This part carries push and pull between a rover's rocker lever and its differential bar, one on each side. The two M6 pivot screws are 180 mm apart, and each runs in a GE6 spherical bearing: 14 mm outside, with a ball 6 mm wide. Lever and bar lie on the same side, held off from each ball by a spacer 3 mm thick. The lever swings 25° and the bar about 7.4° each way, so the ends tilt as well as turn. The force reaches 1.95 kN in either direction, out in the mud and rain. Build two a year.

Pushing is the harder case, because a slim bar can buckle. A plate 15 × 6 mm over 180 mm buckles at π² × 69,000 × 270 / 180² = 5.7 kN, nearly three times the load.

Six millimetres also matches the width of the balls, so the 3 mm spacers keep the full gap free for tilting. The ends widen to 22 mm eyes, which leave 4 mm of metal round each bearing; the stress there is 1,947 / (8 × 6) = 41 MPa.

The outline is laser cut from 6061-T6. The two bores are then reamed to 13.97 mm, so that the bearing rings press in and need no circlips. Powder coating protects the rest.

The part in FreeCAD (millimetres):

```python
"""Link."""

import math

import FreeCAD as App
import Part
from FreeCAD import Vector


def grid(x, y, z, centre=(0, 0)):
    """The corners of a rectangle, x and y from its centre."""
    return [(centre[0] + i * x, centre[1] + j * y, z) for i in (1, -1) if x or i > 0 for j in (1, -1) if y or j > 0]


BAR_X = -180
LINK_T = 6
LINK_EYE = 22
LINK_W = 15
BALL = (6, 14, 6)
LINK_BORE = BALL[1] - 0.03  # reamed tight


def holes(shape, points, d):
    """Round holes through the link."""
    return shape.cut([Part.makeCylinder(d / 2, LINK_T, Vector(*p)) for p in points])


def make_link():
    r = LINK_EYE / 2
    y = LINK_W / 2
    end = -BAR_X / 2
    x = end - math.sqrt(r**2 - y**2)  # where the bar's sides meet the eyes
    outline = Part.Wire([
        Part.LineSegment(Vector(-x, -y, 0), Vector(x, -y, 0)).toShape(),
        Part.Arc(Vector(x, -y, 0), Vector(end + r, 0, 0), Vector(x, y, 0)).toShape(),
        Part.LineSegment(Vector(x, y, 0), Vector(-x, y, 0)).toShape(),
        Part.Arc(Vector(-x, y, 0), Vector(-end - r, 0, 0), Vector(-x, -y, 0)).toShape(),
    ])
    link = Part.Face(outline).extrude(Vector(0, 0, LINK_T))
    return holes(link, grid(-BAR_X / 2, 0, 0), LINK_BORE)


result = make_link()
Part.show(result)
```
